Two push keys set a mixer's speed, each pressing a small switch behind a curved front panel. One design should serve both sides. Distances are from the circuit board's face, along the direction of pressing.

- Switch: 6 × 6 mm body up to 3.5 mm; round plunger, 3.5 mm across, up to 6 mm. Travel 0.25 mm, force about 3 N. The switch returns the key.
- Enclosure opening round the key: 7.6 × 15.6 mm.
- Panel film in front, added last: from 9.9 to 10.5 mm at the key's centre, sloping sideways by 32 degrees and leaning forward by 6.5 degrees toward its top, with an opening of 8.6 × 12.2 mm.
- The key must be felt above the panel and must not fall out.
- Fingers with product or ethanol on them.
- 2,000 a year.

The panel film goes on last, so it can also keep the key in. I give the key a foot of 7 × 15 mm, which passes the enclosure's opening but not the 12.2 mm opening in the film. The button itself is 7 × 11 mm.

A 3.45 mm hole, 2 mm deep, grips the 3.5 mm plunger. The key's underside is then 4 mm from the board, 0.5 mm above the switch body: twice the travel.

The button is 7.5 mm long at its centre, so its face reaches 11.5 mm and stands 1.0 mm above the film there. The face slopes by 31 degrees to follow the panel sideways, but it does not follow the forward lean. The film's opening ends 6.1 mm above and below the key's centre, where that lean makes 6.1 × tan 6.5° = 0.7 mm, so the face stands 0.3 mm above the film at its upper end and 1.7 mm at its lower end. Pressed by 0.25 mm, it is about level with the film at its upper end, but its middle, where the finger presses, is still 0.7 mm above. Turned half round, the same key fits the other side, so one mould serves both.

The material is V0 ABS, as the key closes an opening in an electrical enclosure. The sides have 0.5 degrees of draft. A tapered core 5 mm deep thins the middle, to limit sinking in the face.

The model, in build123d:

```python
"""Key. z = 0 is its underside, 4 mm from the circuit board's face; z points out toward the finger."""

from build123d import *

KEY_W = 7
KEY_H = 11
KEY_L = 7.5
KEY_SLOPE = 31
KEY_FOOT_H, KEY_FOOT_L = 15, 3.5  # the key's foot lies captive under the panel
UP = (Align.CENTER, Align.CENTER, Align.MIN)

with BuildPart() as key:
    for height, length in ((KEY_FOOT_H, KEY_FOOT_L), (KEY_H, KEY_L)):
        with BuildSketch():
            RectangleRounded(KEY_W, height, 1)
        extrude(amount=2 * KEY_L, taper=0.5)
        split(bisect_by=Plane.XY.rotated((0, KEY_SLOPE, 0)).move(Pos(0, 0, length)), keep=Keep.BOTTOM)
    Hole(1.725, 2)  # grips the switch's 3.5 mm plunger
    Cone(1.3, 1.2, KEY_L - 2.5, align=UP, mode=Mode.SUBTRACT)

result = key.part
```
